This shell carries a 220 g zoom camera block on a drone's gimbal and turns with it about the tilt axis, from 30° up to 90° down. The datum is the point where lens axis and tilt axis cross, with left and right as seen from in front of the lens. The block is 42 mm wide, 72 mm long and 58 mm high; it reaches from 17.2 mm left to 24.8 mm right and 44.5 mm back, its lens barrel 54 mm forward and its wire socket 22.2 mm left, and two M2.5 threads open in its underside, 3.8 mm right of the datum, 16 mm ahead and 19 mm behind. On the left, 32 mm out, is the tilt servo's turning face, 36 mm across, with three M2.5 threads on a 26 mm circle and a 9 mm bore for wires. A glass window 34 x 2 mm goes before the lens, a cover closes the right side from 24 mm outward, held by four 2.2 mm tapping screws 49 mm ahead and 26 mm behind, 33 mm up and down, and a fixed arm stands 57 mm behind the tilt axis. Outdoor use with dew; 50 a year.

With the right side left to the cover, the block slides in sideways and everything else can be one shell. It is printed in PA12 powder with 2 mm walls and painted.

The back decides the outline. At 49 mm back and 39 mm up and down, square corners would sweep 63 mm and hit the arm; rounded at 18 mm they sweep 55.4 mm and pass. The front corners sweep 67 mm, but even with the lens straight down they come only 39 mm back.

The servo bolts to a pad 4 mm thick that stands 2 mm proud of the wall, with a 10 mm hole for the wires. Two 12 mm posts rise from the floor to the block's underside. Their screws are sunk from below and clamp through 4 mm of nylon.

In front, a ring 44 mm across stands 3 mm proud. The window is glued into it, 1 mm below the rim and so safe from scratches, on a ledge round a 30 mm opening. Four corner blocks take the cover's tapping screws.

The model, in FreeCAD:

```python
"""Camera housing."""

import math
import FreeCAD as App
import Part
from FreeCAD import Vector

CLEAR = {2.2: 2.5, 2.5: 2.9, 3: 3.4, 4: 4.5, 5: 5.5}
SERVO_D = 36
SERVO_H = 19
SERVO_BORE = 9
SERVO_PCD = 26
LINK_GRIP = 4
ROLL_ARM = (43, 67)
CAMERA_W, CAMERA_H, CAMERA_FRONT, CAMERA_BACK = 60, 78, 58, 49
CAMERA_X = 8  # off the roll axis, as counterpoise to the tilt servo
CAMERA_WALL, CAMERA_SEAM = 2, 24
COVER_SCREWS = [(y, z) for y in (-49, 26) for z in (-33, 33)]
LENS_D = 34
ZOOM_BLOCK = (42, 72, 58)
ZOOM_X = 3.8
ZOOM_SCREWS = (-16, 19)


def sin(degrees):
    return math.sin(math.radians(degrees))


def cos(degrees):
    return math.cos(math.radians(degrees))


def polar(radius, angle):
    return (radius * cos(angle), radius * sin(angle))


def ring_of(radius, count, start=0):
    return [polar(radius, start + 360 * k / count) for k in range(count)]


SERVO_SCREWS = ring_of(SERVO_PCD / 2, 3, 30)


def rod(d, start, end):
    way = Vector(*end) - Vector(*start)
    return Part.makeCylinder(d / 2, way.Length, Vector(*start), way)


def block(xs, ys, zs):
    """A box; a single number is a width about the middle."""
    spans = [s if isinstance(s, tuple) else (-s / 2, s / 2) for s in (xs, ys, zs)]
    return Part.makeBox(*[abs(b - a) for a, b in spans], Vector(*[min(s) for s in spans]))


def camera_body(wall):
    front, back = wall - CAMERA_FRONT, CAMERA_BACK - wall
    body = block(CAMERA_W - 2 * wall, (front, back), CAMERA_H - 2 * wall)
    body = body.makeFillet(7 - wall, [e for e in body.Edges if abs(e.CenterOfMass.x) < 1 and e.CenterOfMass.y < 0])
    body = body.makeFillet(18 - wall, [e for e in body.Edges if abs(e.CenterOfMass.x) < 1 and e.CenterOfMass.y > 0])
    return body.makeChamfer(4 - wall / 2, [e for e in body.Edges if abs(e.CenterOfMass.x) > 1])


TILT_FACE = SERVO_H - ROLL_ARM[0] - CAMERA_X

half = CAMERA_H / 2
part = camera_body(0).cut(camera_body(CAMERA_WALL))
part = part.cut(block((CAMERA_SEAM, CAMERA_W), 200, 200))
solids, holes = [], []

tilt_back = TILT_FACE + LINK_GRIP
solids.append(rod(SERVO_D, (TILT_FACE, 0, 0), (tilt_back, 0, 0)))
for z, y in SERVO_SCREWS:
    holes.append(rod(CLEAR[2.5], (TILT_FACE, y, z), (tilt_back, y, z)))
holes.append(rod(SERVO_BORE + 1, (TILT_FACE, 0, 0), (tilt_back, 0, 0)))

for y, z in COVER_SCREWS:
    solids.append(block((CAMERA_SEAM - 10, CAMERA_SEAM), (y - 3, y + 3), (z * 0.91, z * 1.14)))
    holes.append(rod(1.7, (CAMERA_SEAM - 8, y, z), (CAMERA_SEAM, y, z)))

feet = [(ZOOM_X, y) for y in ZOOM_SCREWS]
for x, y in feet:
    solids.append(rod(12, (x, y, 1 - half), (x, y, -ZOOM_BLOCK[2] / 2)))
    holes.append(rod(CLEAR[2.5], (x, y, -half), (x, y, 0)))
    holes.append(rod(5.2, (x, y, -half), (x, y, -ZOOM_BLOCK[2] / 2 - LINK_GRIP)))

front = -CAMERA_FRONT
solids.append(rod(LENS_D + 10, (0, front + 1, 0), (0, front - 3, 0)))
holes.append(rod(LENS_D + 0.5, (0, front, 0), (0, front - 3, 0)))
holes.append(rod(LENS_D - 4, (0, front + 3, 0), (0, front, 0)))
holes.append(rod(8, (19, front + 0.8, 24), (19, front, 24)))

part = part.multiFuse(solids).removeSplitter()
for hole in holes:
    part = part.cut(hole)

result = part.removeSplitter()
Part.show(result)
```
